- Closes a hand therapy unit from below and comes off for service. Datum: the seam with the upper shell; x forward, y from the middle, in mm.
- The upper shell's outline, mirrored about y = 0: (157, 88) (196, 121) (336, 141) (360, 168) (335, 199) (336, 216) (393, 293) (481, 283) (485, 268) (507, 263) (487, 120) (550, 91). Its wall is 3 mm thick.
- Four M4 posts end 59 below the seam, at (277, ±55) and (410, ±24).
- Along the seam, screws go into blocks in the upper shell at x = 208 and 352, about 5 below it.
- At each wing's tip a screw comes down through the upper shell at (415, ±243), into a slanting boss that is bonded to this shell's floor at (408, ±229).
- Inside: finger motors reach 47 below the seam at x 275 to 317, thumb motors 54 at (433, ±49), a bracket 19 at (470, ±205), and the thumb slides' ends 22 at (478, ±228).
- White, wiped with disinfectant; 80 a year.

A cover this wide, at 80 a year, is a case for vacuum forming: one tool, ABS sheet, and a router for the edge. The wall is 3 mm.

The depth follows the contents. A belly 62 mm deep lies under the motors, and its floor meets the four posts, where M4 screws hold it. The thumb motors keep about 5 mm of air. Besides the bonded bosses for the wing tips' screws, the wings hold only the ends of the bracket and the thumb slides, so they are 27 mm deep. The long flanks lean by 4 to 10 degrees, which lets the shell off its tool.

Two formed parts never match exactly along such an outline. So the edge isn't butted: it stands up inside the upper shell's wall with 0.5 mm of play, and the seam's screws draw the two together. Their four holes are drilled in a jig after trimming.

The model, in build123d:

```python
"""Lower shell. Its flange is trimmed to nest 3.5 deep in the lip of the upper shell."""

import math
from functools import cache
from build123d import *

WALL = 3
LIP = 4
BELLY = 62
PAN = 27
RIM_HALF = [(157, -88, 14), (196, -121, 20), (336, -141, 10), (360, -168, 8), (335, -199, 8), (336, -216, 10), (393, -293, 18), (481, -283, 8), (485, -268, 3), (507, -263, 9), (487, -120, 6), (550, -91, 16)]
RIM_FLANGE = (0.5, 4)
RIM_PLAY = 0.5
SHELL_SCREW = (277, 55)
SEAM_SCREWS = {"Flank block": (1, 208, -4.5, 8, 5), "Wing block": (5, 352, -5.5, 30, 16)}  # edge of the rim, x, height, lean of the lower and the upper wall
BELLY_SCREWS = [(x, k * y) for x, y in (SHELL_SCREW, (410, 24)) for k in (-1, 1)]
UP = (0, 0, 1)
DOWN = (0, 0, -1)
AHEAD = (1, 0, 0)
BACK = (-1, 0, 0)
FAR = (0, 1, 0)
CLEAR = {3: 3.4, 4: 4.5, 5: 5.5, 6: 6.6, 8: 9}
CUT, KEEP = Mode.SUBTRACT, Mode.INTERSECT


def sin(degrees):
    return math.sin(math.radians(degrees))


def cos(degrees):
    return math.cos(math.radians(degrees))


def tan(degrees):
    return math.tan(math.radians(degrees))


def outline(corners, plane=Plane.XY):
    """A face from its corners (x, y) or (x, y, radius)."""
    points, runs = [Vector(c[0], c[1]) for c in corners], []
    for k, p in enumerate(points):
        r = corners[k][2] if len(corners[k]) > 2 else 0
        a, b = (points[k - 1] - p).normalized(), (points[(k + 1) % len(points)] - p).normalized()
        half = a.get_angle(b) / 2
        runs.append((p + a * (r / tan(half)), p + (a + b).normalized() * (r / sin(half) - r), p + b * (r / tan(half))) if r else (p, p, p))
    edges = []
    for (a, m, b), following in zip(runs, runs[1:] + runs[:1]):
        if (a - b).length > 1e-6:
            edges.append(Edge.make_three_point_arc(a, m, b))
        if (following[0] - b).length > 1e-6:
            edges.append(Edge.make_line(b, following[0]))
    face = Face(Wire(edges))
    return plane * (face if face.normal_at().Z > 0 else -face)


def both_sides(half):
    """The corners of an outline that is symmetric about y = 0, from those on the near side."""
    return half + [(c[0], -c[1], *c[2:]) for c in reversed(half) if c[1]]


def inset(corners, by):
    """The corners of an outline moved inward."""
    points = [Vector(c[0], c[1]) for c in corners]
    sense = math.copysign(1, sum(a.cross(b).Z for a, b in zip(points, points[1:] + points[:1])))
    moved = []
    for k, p in enumerate(points):
        a, b = (p - points[k - 1]).normalized(), (points[(k + 1) % len(points)] - p).normalized()
        q = p + Vector(-a.Y - b.Y, a.X + b.X) * (sense * by / (1 + a.dot(b)))
        r = corners[k][2] if len(corners[k]) > 2 else 0
        moved.append((q.X, q.Y, max(r - by * math.copysign(1, sense * a.cross(b).Z), 0.5) if r else 0))
    return moved


def oblong(x0, x1, y0, y1, r=0):
    return [(x0, y0, r), (x1, y0, r), (x1, y1, r), (x0, y1, r)]


def prism(corners, start, end, axis="Z", mode=Mode.ADD):
    """Extrudes an outline along an axis. Its corners are (x, y) for Z, (x, z) for Y and (y, z) for X."""
    plane = {"Z": Plane.XY.offset(start), "Y": Plane.XZ.offset(-start), "X": Plane.YZ.offset(start)}[axis]
    extrude(outline(corners, plane), end - start, dir={"Z": UP, "Y": FAR, "X": AHEAD}[axis], mode=mode)


def block(x0, x1, y0, y1, z0, z1, r=0, mode=Mode.ADD):
    prism(oblong(x0, x1, y0, y1, r), z0, z1, mode=mode)


def holes(d, points, way, depth, sink=0, counterbore=None):
    """Drills from each point along the way. sink: diameter of a 90 degree countersink; counterbore: (diameter, depth)."""
    mouth = [(sink / 2, 0), (d / 2, (sink - d) / 2)] if sink else [(counterbore[0] / 2, 0), (counterbore[0] / 2, counterbore[1]), (d / 2, counterbore[1])] if counterbore else [(d / 2, 0)]
    tool = Solid.revolve(outline([(0, 0), *mouth, (d / 2, depth), (0, depth)], Plane.XZ), 360, Axis.Z)
    add([Plane(p, z_dir=way) * tool for p in points], mode=CUT)


def level(points, z):
    return [(p[0], p[1], z) for p in points]


def faceted(facets, r, under=0):
    """A convex body bounded by facets (point, outward normal), its edges rounded to r; under: how far its surface lies below theirs."""
    core = Solid.make_box(3000, 3000, 3000, Plane((-1500, -1500, -1500)))
    for point, normal in facets:
        n = Vector(normal).normalized()
        core = core.split(Plane(Vector(point) - n * r, z_dir=n), keep=Keep.BOTTOM)
    return core.offset_3d([], r - under)


def flank(a, b, lean, back=LIP):
    """The facet that stands a little behind the rim's edge from a to b, and leans inward going up (going down if lean is negative)."""
    along = (Vector(b[0], b[1]) - Vector(a[0], a[1])).normalized()
    out = Vector(along.Y, -along.X)
    return Vector(a[0], a[1]) - out * back, out * cos(lean) + Vector(0, 0, sin(lean))


def facet(a, b, c):
    """The facet through three points that run anticlockwise as seen from outside."""
    return Vector(a), (Vector(b) - Vector(a)).cross(Vector(c) - Vector(a))


def far_side(facets):
    return [(Vector(p[0], -p[1], p[2]), Vector(n[0], -n[1], n[2])) for p, n in ((tuple(p), tuple(n)) for p, n in facets)]


def flank_frame(name, side):
    """On the seam, on the outside of both shells' walls, over a screw: x runs along the seam, y inward."""
    edge, x, *_ = SEAM_SCREWS[name]
    p, n = flank(RIM_HALF[edge], RIM_HALF[edge + 1], 0)
    return Plane((x, -side * (p.Y - n.X * (x - p.X) / n.Y), 0), x_dir=(n.Y * side, n.X, 0), z_dir=UP)


def flank_seat(name, side):
    """Where a screw of the seam sits, and the way it points."""
    frame, (_, _, z, lean, _) = flank_frame(name, side), SEAM_SCREWS[name]
    return frame.from_local_coords((0, -z * tan(lean), z)), -frame.y_dir * cos(lean) - frame.z_dir * sin(lean)


@cache
def lower_form(under=0):
    """The lower shell as a solid whose surface lies 'under' below the outside."""
    R, rim = RIM_HALF, both_sides(RIM_HALF)
    roof, pan = ((0, 0, 30), UP), ((0, 0, -PAN), DOWN)
    flanks = [flank(R[0], R[1], -10), flank(R[1], R[2], -8), facet((200, -115, -14), (250, -86, -BELLY), (330, -97, -BELLY)), ((0, -128, 0), (0, -cos(20), -sin(20)))]
    belly = [roof, ((0, 0, -BELLY), DOWN), flank(rim[-1], R[0], -10), facet((163, 0, -8), (163, 50, -8), (252, 0, -BELLY)), ((474, 0, 0), (cos(8), 0, -sin(8))), *flanks, *far_side(flanks)]
    cheeks = [flank(R[10], R[11], -30), ((0, -116, 0), (0, -cos(12), -sin(12)))]
    chin = [roof, ((0, 0, -12), DOWN), flank(R[11], rim[12], -30), ((420, 0, 0), BACK), *cheeks, *far_side(cheeks)]
    root = [roof, pan, flank(R[2], R[3], -8), flank(R[8], R[9], -18), flank(R[9], R[10], -4), ((0, -60, 0), FAR), ((320, 0, 0), BACK)]
    tip = [roof, pan, flank(R[3], R[4], -10), flank(R[4], R[5], -10), flank(R[5], R[6], -30), flank(R[6], R[7], -30), flank(R[7], R[8], -10), ((476, 0, 0), AHEAD),
           ((0, -283, -16), (0, -sin(25), -cos(25)))]
    near = [faceted(f, 8, under) for f in (root, tip)]
    with BuildPart() as form:
        add([faceted(belly, 12, under), faceted(chin, 10, under), *near, *(s.mirror(Plane.XZ) for s in near)])
        block(0, 700, -400, 400, 10, 60, mode=CUT)
    return form.part


def lower_rim():
    return inset(both_sides(RIM_HALF), WALL + RIM_PLAY)


with BuildPart() as shell:
    add(lower_form())
    prism(inset(lower_rim(), -1), *RIM_FLANGE)
    add(lower_form(WALL), mode=CUT)
    prism(lower_rim(), -BELLY, RIM_FLANGE[1], mode=KEEP)
    holes(CLEAR[4], level(BELLY_SCREWS, -BELLY), UP, WALL)
    for at, way in (flank_seat(name, side) for name in SEAM_SCREWS for side in (-1, 1)):
        holes(CLEAR[4], [at + way], -way, WALL + 2)

result = shell.part
```
